At the far end of a belt axis, something must hold the return pulley, let the belt be tensioned and stop the carriage. Design that part, for 300 axes a year used indoors.

Measure from the rail's end, on the centre line of its side slot. The part lies against the rail's side face, and M5 tee nuts slide in the slot. The pulley turns on an M5 bolt on the slot line. With the belt taut, the bolt is nominally 20 mm beyond the rail's end. It must be able to stand from 0.5 mm nearer to 2.5 mm further out. A standoff 10 mm in diameter bears on the front of the part, the face toward the rail, and a 10 mm shim and a nut on the back.

The belt runs on the rail's middle plane, 10 mm inward of that side face, and loads the bolt with 24 N at rest and 68 N at worst. The carriage plate passes 12.5 to 15.5 mm above the slot line. Its edge ends its stroke 39 mm inside the rail's end and must not touch the part before then, at any setting.

Tensioning needs 3 mm of travel along the slot, and the tee nuts already slide there. The whole plate therefore moves with its nuts, and its holes stay round. Two M5 screws clamp the setting by friction.

It is a flat 71 x 40 x 3 mm blank in 6061-T6, laser-cut and anodised. The idler hole is 5.2 mm, 58 mm from the edge that stops the carriage. With the bolt at its innermost setting, 19.5 mm out, that edge lies 38.5 mm inside the rail's end, 0.5 mm clear of the stroke. Pulling the plate outward only adds to that. The 40 mm height puts straight edge in the carriage plate's path.

Two columns of 5.2 mm holes stand 20 mm apart, and the middle row takes the screws. At the idler hole, 34.8 mm of width remains, so 68 N on an 11.5 mm lever gives 782 / 52 = 15 MPa.

The model, in OpenSCAD:

```openscad
// Idler plate.
//
// Origin: on the slot line, 40 from the edge that stops the carriage. It lies 2 beyond the rail's end
// when the bolt stands 20 out. +x points away from the rail's end, +z toward the rail's side face.

$fn = 96;
eps = 0.01;

M5_CUT = 5.2;
PLATE_T = 3;
END_PLATE_H = 40;
END_PLATE_CORNER = 4;
END_PLATE_LAP = 40;
END_HOLE_COLUMNS = [10, 30];  // from the plate's origin
END_HOLE_ROWS = [-10, 0, 10];
IDLER_REACH = 18;
IDLER_PLATE_REACH = 31;

rail_holes = [for (x = END_HOLE_COLUMNS, y = END_HOLE_ROWS) [-x, y]];
idler_plate_holes = concat(rail_holes, [[IDLER_REACH, 0]]);

module plate_outline() {
    offset(r = END_PLATE_CORNER)
        offset(delta = -END_PLATE_CORNER)
            translate([-END_PLATE_LAP, -END_PLATE_H / 2])
                square([IDLER_PLATE_REACH + END_PLATE_LAP, END_PLATE_H]);
}

module idler_plate() {
    difference() {
        linear_extrude(PLATE_T)
            plate_outline();
        for (p = idler_plate_holes)
            translate([p[0], p[1], -eps])
                cylinder(d = M5_CUT, h = PLATE_T + 2 * eps);
    }
}

idler_plate();
```
